A mower's rear door hangs on two hinges, screwed to a cross sill. A loose deck cover of 2 mm sheet must tuck under the front edge of the hinges, yet slide out forward without a hinge being undone. This part makes the room for it.

Datum: the point under the hinge's pin, lengths forward.
- Sill: flat, starts at 2 mm; it has M5 threads at 17 mm, 16 mm to each side.
- Hinge leaf: 54 mm wide, from 6 to 32 mm, with holes over those threads.
- Cover: its edge lies at 24.5 mm, and it moves 8 mm forward to come free.
- Load: the door and its 200 N gas spring, through the screws.
- It must not get lost when a hinge is changed.

Outdoor use; 200 a year.

What the cover needs is a gap slightly higher than its own sheet. So the pad is 2.5 mm thick: 2 mm for the cover and 0.5 mm to let it slide.

It covers 2 to 24 mm and stops 0.5 mm short of the cover's edge. The leaf then overhangs the cover by 7.5 mm, and 8 mm of travel frees it. The pad is as wide as the leaf, 54 mm, so that the screws clamp the leaf on a seat across its whole width.

Two 5.5 mm holes let the M5 screws through to the sill's threads. The pad is only squeezed, so S235 is ample.

It is laser-cut flat, with 2 mm corners, and welded to the sill, so it stays put when the hinge comes off.

The part in OpenSCAD (millimetres):

```openscad
// Hinge pad. Lifts a hinge off the sill, so that the deck cover slides under its leaf; its origin lies under the hinge's pin

$fn = 96;

clear_5 = 5.5;  // clearance hole of an M5 screw
hinge_w = 54;
hinge_screws = [for (x = [-16, 16]) [x, 17]];
hinge_pad = [2, 24];
hinge_pad_t = 2.5;
corner_r = 2;
eps = 0.01;

// A rectangle between two pairs of sizes, with rounded corners.
module pad(along, across, radius) {
    translate([along[0], across[0]])
        offset(r = radius)
            offset(delta = -radius)
                square([along[1] - along[0], across[1] - across[0]]);
}

module holes(d, centres, depth) {
    for (c = centres)
        translate([c[0], c[1], -eps])
            cylinder(d = d, h = depth + 2 * eps);
}

difference() {
    linear_extrude(height = hinge_pad_t)
        pad([-hinge_w / 2, hinge_w / 2], hinge_pad, corner_r);
    holes(clear_5, hinge_screws, hinge_pad_t);
}
```
